The front bearing of a servo motor fixes the shaft lengthwise, so its outer ring must not move in the flange. We need a part that holds it there.

The bearing is a 6203: 40 mm outside and 12 wide, in a blind seat. Its outer ring stands 0.2 mm out of the hub, nominally, but bearings may be up to 0.12 mm narrow. Round it, on a 49 mm circle, are four M3 threads at 45, 135, 225 and 315 degrees, in bosses level with the hub. A shaft collar of 23 mm turns in the middle, and the bearing's seal and inner ring must stay untouched inside 35 mm. The motor's housing leaves 72 mm.

A spring pushes the ring into its seat with 90 N; knocks on the shaft push it out. The space is dry and warm. 12,000 a year.

The ring stands proud of the hub, so a flat washer is enough: it meets the ring first and the screws pull it down. With the narrowest bearing 0.08 mm of that height remains, and the ring is still clamped.

I make it 2 mm thick in DC01 steel, which bends slightly under the screws and keeps pressing. The 35.4 mm bore covers the outer ring's face but stays off the seal and the inner ring. The outside is 59 mm, which leaves 3.3 mm of metal beyond the screw holes and clears the housing.

Four 3.4 mm holes match the threads and need no angular marking, since the pattern repeats every quarter turn.

One stroke of a compound die pierces and blanks the part. Tumbling takes off the burr, which could otherwise lift it from the ring or shed into the bearing. Zinc protects it in storage.

The part in build123d (millimetres):

```python
"""Bearing cap. It bears on the outer ring, which stands proud of the hub."""

from math import cos, radians, sin
from build123d import *

BEARING_CAP = (35.4, 59, 2)  # clamps the outer ring: bore, outside, thickness
BEARING_CAP_CIRCLE = 49
BEARING_CAP_ANGLES = (45, 135, 225, 315)
M3_HOLE = 3.4


def polar(radius, angle):
    return radius * cos(radians(angle)), radius * sin(radians(angle))


def on_circle(diameter, angles):
    return [polar(diameter / 2, angle) for angle in angles]


def bearing_cap_holes():
    return on_circle(BEARING_CAP_CIRCLE, BEARING_CAP_ANGLES)


def ring(bore, outside, width):
    with BuildPart() as part:
        with BuildSketch():
            Circle(outside / 2)
            Circle(bore / 2, mode=Mode.SUBTRACT)
        extrude(amount=width)
    return part.part


with BuildPart() as cap:
    add(ring(*BEARING_CAP))
    with Locations(*bearing_cap_holes()):
        Hole(M3_HOLE / 2)

result = cap.part
```
